The sheet-metal nose of a tracked pumping robot has an opening where its sloping front meets the chin. This part closes it as a shallow recess.

Datum: the middle of the crease between front and chin. All points lie on the middle of the sheets.
- Edge in the front: from x ±246 at the crease to x ±192, 133 mm up and 40.2 mm forward, then straight across.
- Edge in the chin: from the same crease points to x ±240, 46.9 mm down and 44.2 mm back, then straight across.
- The front slopes 0.302 mm forward for each mm of height.
- Behind it, a frame plate's edge stands 49 mm back from the datum, 81 to 87 mm up.
- Splashed, and partly under water for hours; no working load.
- The joints to the nose must be closed and ground flush.
- 60 a year.

The part has to close two bent edges without touching the frame plate. I start the back panel at the chin's edge and run it parallel to the front, 30 mm behind it measured level. At the frame plate's height that leaves over 40 mm.

The back narrows from 480 mm at its foot to 345 mm at its top. A top ledge and two side walls join it to the opening. All three hang on the back panel by one bend each, so a single laser-cut blank of 1.9 mm DC01 makes the whole recess. Separate walls would add two long seams to weld and grind.

The inside bend radius equals the sheet's thickness. The two upper corners stay open by a small gap for welding, and the outer edges stop just short of the nose panels so that the seams close flush. Powder coat protects it against the water.

The model, in FreeCAD:

```python
"""Recess. The points are given in the robot's coordinates, where the brief's datum is (0, -1049, 473) and y runs to the rear.
The finished solid has its origin in the middle of the opening's edge in the chin, 46.9 below the datum and 44.2 behind it; x runs across, y up the back panel, z forward out of the opening."""

import FreeCAD as App
import Part
from FreeCAD import Vector
import math

SKIN = 1.9
SEAM_GAP, CORNER_GAP, BEND_RELIEF = 0.01, 0.2, 0.8  # so far stand back: an edge at a seam, a flange at its neighbour, the end of a bend
NOSE_Y, NOSE_X, SWEEP = -1110, 365, 40  # the front face, its half width, and the angle at which the corners sweep back
HULL_X = 455
CREASE_Z, BEAK_Z, CHIN_Z = 675, 473, 200
BEAK_Y, CHIN_Y = -1049, -792
CHEEK_TOP = 740
RECESS_TOP, RECESS_X, RECESS_DEPTH = 606, (192, 246, 240), 30


def tan(degrees):
    return math.tan(math.radians(degrees))


def between(v, a, b):
    """The value at v on the straight line through the pairs a and b."""
    return a[1] + (v - a[0]) * (b[1] - a[1]) / (b[0] - a[0])


def flip(points):
    return [(-x, y, z) for x, y, z in points]


def both(points):
    """A facet that spans the middle, from its left half."""
    return flip(points[:1]) + list(points) + flip(points[:0:-1])


def corner(x, z):
    """A point on the swept corner of the nose."""
    return (x, NOSE_Y + (x - NOSE_X) * tan(SWEEP), z)


def on(facet, point):
    """The point of a facet's plane that has the two coordinates given; the third is None."""
    a, b, c = (Vector(*p) for p in facet[:3])
    normal, k = (b - a).cross(c - a), point.index(None)
    value = a[k] - sum(normal[i] * (point[i] - a[i]) for i in range(3) if i != k) / normal[k]
    return tuple(value if v is None else v for v in point)


def beak_y(z):
    return between(z, (CREASE_Z, NOSE_Y), (BEAK_Z, BEAK_Y))


def chin_y(z):
    return between(z, (BEAK_Z, BEAK_Y), (CHIN_Z, CHIN_Y))


cheek_top = corner(HULL_X, CHEEK_TOP)
beak = corner(NOSE_X + (BEAK_Y - NOSE_Y) / tan(SWEEP), BEAK_Z)
jaw = corner(HULL_X, between(cheek_top[1], (BEAK_Y, BEAK_Z), (CHIN_Y, CHIN_Z)))
chin_foot = (HULL_X, CHIN_Y, CHIN_Z)
recess_z = BEAK_Z - RECESS_DEPTH / (chin_y(BEAK_Z - 1) - beak_y(BEAK_Z - 1))
recess_top, recess_crease = (RECESS_X[0], beak_y(RECESS_TOP), RECESS_TOP), (RECESS_X[1], BEAK_Y, BEAK_Z)
recess_foot = (RECESS_X[2], chin_y(recess_z), recess_z)
recess_back = on([recess_top, recess_crease, recess_foot], (None, beak_y(RECESS_TOP - 14) + RECESS_DEPTH, RECESS_TOP - 14))
NOSE_FRONT = [corner(NOSE_X, CREASE_Z), beak, recess_crease, recess_top, *flip([recess_top, recess_crease, beak, corner(NOSE_X, CREASE_Z)])]
CHIN = both([chin_foot, jaw, beak, recess_crease, recess_foot])
recess_wall = [recess_back, recess_foot, recess_crease, recess_top]
RECESS = [both([recess_foot, recess_back]), both([recess_back, recess_top]), recess_wall, flip(recess_wall)]


def normal_of(facet):
    points = [Vector(*p) for p in facet]
    return sum(((a - points[0]).cross(b - points[0]) for a, b in zip(points[1:], points[2:])), Vector()).normalize()


def rims(facet):
    """Each edge of a facet: its start, its direction, the way into the facet, and its two ends."""
    normal, edges = normal_of(facet), []
    for p, q in zip(facet, facet[1:] + facet[:1]):
        way = (Vector(*q) - Vector(*p)).normalize()
        edges.append((Vector(*p), way, normal.cross(way), {p, q}))
    return edges


radius = 1.5 * SKIN
edges = [rims(facet) for facet in RECESS]
shell = [rims(NOSE_FRONT), rims(CHIN)]
hinges = [(0, 2, 1, 0), (0, 1, 2, 0), (0, 3, 3, 0)]  # facet and edge, bent to facet and edge
bent = {key for i, a, j, b in hinges for key in ((i, a), (j, b))}

outlines = []
for i in range(len(RECESS)):
    backs = []
    for a, (_, _, inward, ends) in enumerate(edges[i]):
        j, beside = next((j, rim[2]) for j, facet in enumerate(edges + shell) if j != i for rim in facet if rim[3] == ends)
        half = math.degrees(inward.getAngle(beside)) / 2
        gap = CORNER_GAP if j < len(RECESS) else SEAM_GAP
        backs.append(radius / tan(half) if (i, a) in bent else SKIN / 2 / tan(half) + gap)
    points = []
    for a, (start, way, inward, _) in enumerate(edges[i]):
        before = edges[i][a - 1][2]
        points.append(start + inward * backs[a] + way * ((backs[a - 1] - backs[a] * inward.dot(before)) / way.dot(before)))
    outlines.append(points)

solids = []
for facet, outline in zip(RECESS, outlines):
    normal = normal_of(facet)
    points = [p - normal * (SKIN / 2) for p in outline]
    solids.append(Part.Face(Part.makePolygon(points + points[:1])).extrude(normal * SKIN))

for i, a, j, b in hinges:
    start, way, u, _ = edges[i][a]
    v = edges[j][b][2]
    spans = [sorted((p[n % len(p)] - start).dot(way) for n in (k, k + 1)) for p, k in ((outlines[i], a), (outlines[j], b))]
    low, high = max(s[0] for s in spans) + BEND_RELIEF, min(s[1] for s in spans) - BEND_RELIEF
    half = math.degrees(u.getAngle(v)) / 2
    centre = start + (u + v).normalize() * (radius / math.sin(math.radians(half)))
    root = start + u * (radius / tan(half))
    out = (root - centre).normalize()
    points = [root + way * s + out * (k * SKIN / 2) for s, k in ((low, -1), (high, -1), (high, 1), (low, 1))]
    section = Part.Face(Part.makePolygon(points + points[:1]))
    solids.append(section.revolve(centre, u.cross(out), 180 - 2 * half))

piece = solids[0].multiFuse(solids[1:]).removeSplitter()

# the back panel's plane: the origin in the middle of its first edge, x along that edge
x_dir, z_dir = edges[0][0][1], normal_of(RECESS[0])
origin = (Vector(*RECESS[0][0]) + Vector(*RECESS[0][1])) * 0.5
home = App.Placement(origin, App.Rotation(x_dir, z_dir.cross(x_dir), z_dir, "ZXY"))

result = piece.transformed(home.inverse().toMatrix())
Part.show(result)
```
